Housing for a spraying drone's power distribution: 68 V, 216 A hovering. 300 a year.

Datum: centre of four M5 fixing points at (±100, ±19) on the flat plate behind it. Seen from the open front, x is right, y up, z toward the viewer.
- Power leads enter from behind through 56 × 24 slots at (±88, 0).
- Two busbars, 76 × 26 × 5, centred at y = 6 and −23, with backs at z = 12 and 20. Fixings: x = 0 and −16 on the upper, 0 and 16 on the lower.
- Circuit board 130 × 52, centred at y = −63; holes at (±60, ±21) from its centre.
- Battery socket on top, at y = 32: M4 screws at x = ±46, z = 20.5. Its blades, spanning x ±22 and z 17 to 29, pass down to the busbars.
- A 3 mm lead leaves downward at x = 85, z = 22, through a sealing grommet for an 8 mm hole in a 3 mm wall.
- The battery's face is at z = 46.5.

Rain and hose water must stay out. At assembly, silicone seals both lead slots round the liners and between the leads in them, the socket's underside and the four M5 screws. The front must open for service.

Live copper at 216 A wants an insulating box that won't carry a flame, so I choose PC-ABS V0. Moulding also forms all the supports in one shot. A folded box would need them as extra pieces, and a milled one long cutting round each.

The box is 240 × 133 × 38 mm with 3 mm walls, open toward the battery. That leaves 8.5 mm for lid, seal and screw heads. Posts of different heights carry the busbars and the board at their levels.

Nine posts along the rim take the lid's screws. Each ends in a collar 2 mm high that stops the lid, so a 3 mm foam gasket is always squeezed by a third. The tall posts are cored from behind to avoid sink marks.

Walls have 1° of draft and release along z. The top is square where the socket seats, and one slide forms its screw holes and the blades' window. The small lead hole is drilled afterwards, which saves a second slide.

CAD program (FreeCAD, mm):

```python
"""Power case. Drawn on its back: y is the height, z points to the battery. The brief's datum lies at (0, 490, 0)."""

import math
import FreeCAD as App
import Part
from FreeCAD import Vector

BOX_W = 30
FRONT_PIN_Y = -332
FRONT_Z = 490
BEAM_OFF = -19
FRONT_BEAM_Y = FRONT_PIN_Y + BEAM_OFF
RIVET_NUT_HEAD = 1
PLATE_T = 2.5
PLATE_Y = FRONT_BEAM_Y + BOX_W / 2 + RIVET_NUT_HEAD
CASE_W, CASE_Z0, CASE_Z1, CASE_D, CASE_WALL = 240, 389, 522, 38, 3
CASE_Y = PLATE_Y + PLATE_T
CASE_SCREWS = [(x, z) for x in (-100, 100) for z in (-19, 19)]
CASE_POSTS = [(x, z) for x in (-115, 115) for z in (CASE_Z0 + 5, 457, CASE_Z1 - 5)] + [(0, CASE_Z0 + 5), (-62, CASE_Z1 - 5), (62, CASE_Z1 - 5)]
LEAD_SLOT = (56, 24)
LEAD_SLOT_X = 88
GLAND_HOLE = 8
BUS_ZS = (496, 467)
BUS_LIFTS = (9, 17)
BUS_FOOT_X = 16
TAB_X = 14
TAB_W = 16
SOCKET_Y = -312
SOCKET_SCREW_X = 46
POWER_BOARD_Z = 427
POWER_HOLES = (60, 21)
BOARD_LIFT = 5
GASKET_GAP = 2
COLLAR_D = 5.4
DRAFT = 1
X, Y, Z = Vector(1, 0, 0), Vector(0, 1, 0), Vector(0, 0, 1)


def rod(at, along, d, length):
    return Part.makeCylinder(d / 2, length, at, along)


def taper(at, along, d0, d1, length):
    return Part.makeCone(d0 / 2, d1 / 2, length, at, along)


def inset(length):
    """How far a drafted wall moves in over a length."""
    return length * math.tan(math.radians(DRAFT))


def rounded_rectangle(center, w, h, r):
    a, b = w / 2, h / 2
    k = r * (1 - math.sqrt(0.5))

    def p(x, y):
        return center + Vector(x, y, 0)

    edges = [
        Part.LineSegment(p(-a + r, -b), p(a - r, -b)),
        Part.Arc(p(a - r, -b), p(a - k, -b + k), p(a, -b + r)),
        Part.LineSegment(p(a, -b + r), p(a, b - r)),
        Part.Arc(p(a, b - r), p(a - k, b - k), p(a - r, b)),
        Part.LineSegment(p(a - r, b), p(-a + r, b)),
        Part.Arc(p(-a + r, b), p(-a + k, b - k), p(-a, b - r)),
        Part.LineSegment(p(-a, b - r), p(-a, -b + r)),
        Part.Arc(p(-a, -b + r), p(-a + k, -b + k), p(-a + r, -b)),
    ]
    return Part.Wire([e.toShape() for e in edges])


def slot(start, end, r):
    """A slot's outline around the two centres of its ends."""
    u = (end - start).normalize() * r
    v = Vector(-u.y, u.x, 0)
    edges = [
        Part.LineSegment(start - v, end - v),
        Part.Arc(end - v, end + u, end + v),
        Part.LineSegment(end + v, start + v),
        Part.Arc(start + v, start - u, start - v),
    ]
    return Part.Wire([e.toShape() for e in edges])


def drafted_block(center, w, h, r, length):
    """A rounded block that narrows from its centre's plane along z; a negative length goes down."""
    d = inset(abs(length))
    return Part.makeLoft([rounded_rectangle(center, w, h, r),
                          rounded_rectangle(center + Z * length, w - 2 * d, h - 2 * d, r - d)], True, True)


BUS_FEET = [(0, 0), (-BUS_FOOT_X, 0)]
POWER_POSTS = [(x * POWER_HOLES[0], y * POWER_HOLES[1]) for x in (-1, 1) for y in (-1, 1)]
CASE_RIM = Vector(0, (CASE_Z0 + CASE_Z1) / 2, CASE_D)


def case_room():
    return drafted_block(CASE_RIM, CASE_W - 2 * CASE_WALL, CASE_Z1 - CASE_Z0 - 2 * CASE_WALL, 2, CASE_WALL - CASE_D)


SOCKET_SEAT = SOCKET_SCREW_X + 8


def case_skin():
    """The power case's outside, with a square seat for the socket."""
    skin = drafted_block(CASE_RIM, CASE_W, CASE_Z1 - CASE_Z0, 5, -CASE_D)
    seat = Part.makeBox(2 * SOCKET_SEAT, 2, CASE_D, Vector(-SOCKET_SEAT, CASE_Z1 - 2, 0))
    return skin.fuse(seat).removeSplitter()


def case_corings():
    """The tall posts are hollow from behind."""
    corings = []
    height = CASE_D - 13.5
    for x, y in CASE_POSTS:
        out = X * math.copysign(8, x) if abs(x) > CASE_W / 2 - 10 else Y * math.copysign(8, y - BUS_ZS[1])
        low = Vector(x, y, 0)
        high = Vector(x, y, height)
        corings.append(Part.makeLoft([slot(low, low + out, 5.2 / 2),
                                      slot(high, high + out, 5.2 / 2 - inset(height))], True, True))
    for x, y in BUS_FEET:
        corings.append(taper(Vector(-x, BUS_ZS[1] + y, 0), Z, 4.2, 3.8, BUS_LIFTS[1] - 9))
    return corings


def case_windows():
    """What the mould's slide takes out of the top wall: the contacts' window and the socket's screw holes."""
    depth = CASE_WALL + 1.2
    window = drafted_block(Vector(0, SOCKET_Y - CASE_Y + 2.5, 0), 2 * TAB_X + TAB_W + 4, 15, 2, depth)
    window.Placement = App.Placement(Vector(0, CASE_Z1, 0), App.Rotation(X, 90))
    holes = [taper(Vector(x, CASE_Z1, SOCKET_Y - CASE_Y), -Y, 4.5, 4.5 - 2 * inset(depth), depth)
             for x in (-SOCKET_SCREW_X, SOCKET_SCREW_X)]
    return [window] + holes


posts = [*((s * x, z + y, lift, 7, 2.8, 9) for s, z, lift in zip((1, -1), BUS_ZS, BUS_LIFTS) for x, y in BUS_FEET), *((x, POWER_BOARD_Z + y, BOARD_LIFT + 3, 6, 2.3, 8.5) for x, y in POWER_POSTS),
         *((x, y, CASE_D - CASE_WALL, 9, 2.8, 11.2) for x, y in CASE_POSTS)]
bosses = []
pilots = []
for x, y, height, d, pilot, depth in posts:
    top = Vector(x, y, CASE_WALL + height)
    bosses.append(taper(top, -Z, d, d + height / 40, height))
    pilots.append(taper(top, -Z, pilot, pilot - depth / 50, depth))

# the room leaves the posts standing
case = case_skin().cut(case_room().cut(bosses))
case = case.cut(pilots).cut(case_corings())

collars = []
for x, y in CASE_POSTS:  # collars stop the lid
    at = Vector(x, y, CASE_D)
    collar = taper(at, Z, COLLAR_D, COLLAR_D - 0.1, GASKET_GAP)
    collars.append(collar.cut(taper(at, Z, 2.8, 2.9, GASKET_GAP)))
case = case.fuse(collars)

holes = [rod(Vector(x, FRONT_Z + z, 0), Z, 5.5, CASE_WALL) for x, z in CASE_SCREWS]
holes.append(rod(Vector(85, CASE_Z0, 22), Y, GLAND_HOLE, CASE_WALL + 2))  # the 3 mm lead that leaves downward
for x in (-LEAD_SLOT_X, LEAD_SLOT_X):
    center = Vector(x, FRONT_Z, 0)
    reach = X * ((LEAD_SLOT[0] - LEAD_SLOT[1]) / 2)
    holes.append(Part.Face(slot(center - reach, center + reach, LEAD_SLOT[1] / 2)).extrude(Z * CASE_WALL))
case = case.cut(holes).cut(case_windows())

result = case.removeSplitter()
Part.show(result)
```
